An obstacle sensor looks out through the bumper of a household robot, and this pane covers it. The sensor has two infrared line lasers, 21 mm either side of the middle, and a receiver between them, all 44 mm above the floor. The pane must pass their light and hide the sensor from view.

The bumper is round. Measured from the body's vertical axis, the pane's seat is a cylinder of 161.4 mm radius, with a ledge 1.2 mm wide all round. The opening in front of it is 66 x 21.5 mm with 6 mm corners, centred on the nose at the sensor's height. The bumper's face round it slopes from 163.8 mm radius at the lower edge to 162.9 mm at the upper.

The robot weighs 4 kg and runs into furniture at 0.3 m/s, many times a day. Yearly need: 50,000.

Each knock carries up to ½ × 4 × 0.3² = 0.18 J, so I want a tough pane that does not stand proud. Black polycarbonate that passes infrared does both optical jobs without a coating, and it is injection moulded.

The pane is 65.8 x 21.3 mm, which leaves 0.1 mm all round in the opening. Its back follows the 161.4 mm seat and is glued to the ledge. Its front slopes with the bumper and lies flush with it at the upper edge and about 0.2 mm below it at the lower, so flat furniture meets the bumper first. That makes it about 2.2 mm thick at the bottom and 1.5 mm at the top.

Two round flats, 17 mm across, lie in front of the lasers. The back has a flat behind each front one, 17 mm across, parallel to it and 1.3 mm away. If the back stayed curved there, each front flat would make a weak lens of about 161.4 / 0.57 = 280 mm focal length (0.57 is polycarbonate's refractive index less one). It would spread light sideways: a laser line 1 mm wide at the pane would grow by about 3.5 mm in each metre. The back flats take off 0.24 mm at most and stay clear of the ledge.

The model, in FreeCAD:

```python
"""Front window."""

import math
import FreeCAD as App
import Part
from FreeCAD import Vector

SIDES = (1, -1)  # left, right
FOOT_R, TOP_R = 163.2, 161.6  # the side wall at its foot and at its top
FLANGE_Z = 22
DECK_TOP = 82
FRONT_WINDOW, FRONT_WINDOW_Z, LENS_X, LENS_D = (66, 21.5, 6), 44, 21, 17
PANE_SEAT_R = 161.4


def pin(r, z0, z1, draft, out):
    """Round feature of radius r at z0, narrowing toward z1."""
    high = abs(z1 - z0)
    narrow = r - high * math.tan(math.radians(draft))
    return Part.makeCone(r, narrow, high, out * z0 + Vector(0, 0, FRONT_WINDOW_Z), out * (z1 - z0))


def wall_r(z, foot=FOOT_R, top=TOP_R):
    return foot + (top - foot) * (z - FLANGE_Z) / (DECK_TOP - FLANGE_Z)


def window(grow=0):
    """The prism of the front window, from behind the wall outward."""
    w, h, r = FRONT_WINDOW
    w, h, r = w + 2 * grow, h + 2 * grow, r + grow
    prism = Part.makeBox(w, 50, h, Vector(-w / 2, -200, FRONT_WINDOW_Z - h / 2))
    corners = [e for e in prism.Edges if e.BoundBox.YLength > 25]
    return prism.makeFillet(r, corners)


def make_front_window():
    ring = Part.makeCone(wall_r(30) + 0.7, wall_r(60) + 0.6, 30, Vector(0, 0, 30))
    ring = ring.cut(Part.makeCylinder(PANE_SEAT_R, 40, Vector(0, 0, 25)))
    pane = window(-0.1).common(ring)
    flat = wall_r(FRONT_WINDOW_Z) + 0.1
    for s in SIDES:  # parallel flats, front and back, where the two line lasers shine through; their edges lean to leave the mould
        angle = s * LENS_X / TOP_R
        beam = Vector(math.sin(angle), -math.cos(angle), 0)
        pane = pane.cut(pin(LENS_D / 2, flat, 170, -15, beam))
        pane = pane.cut(pin(LENS_D / 2, flat - 1.3, 160, -15, beam))
    return pane


result = make_front_window()
Part.show(result)
```
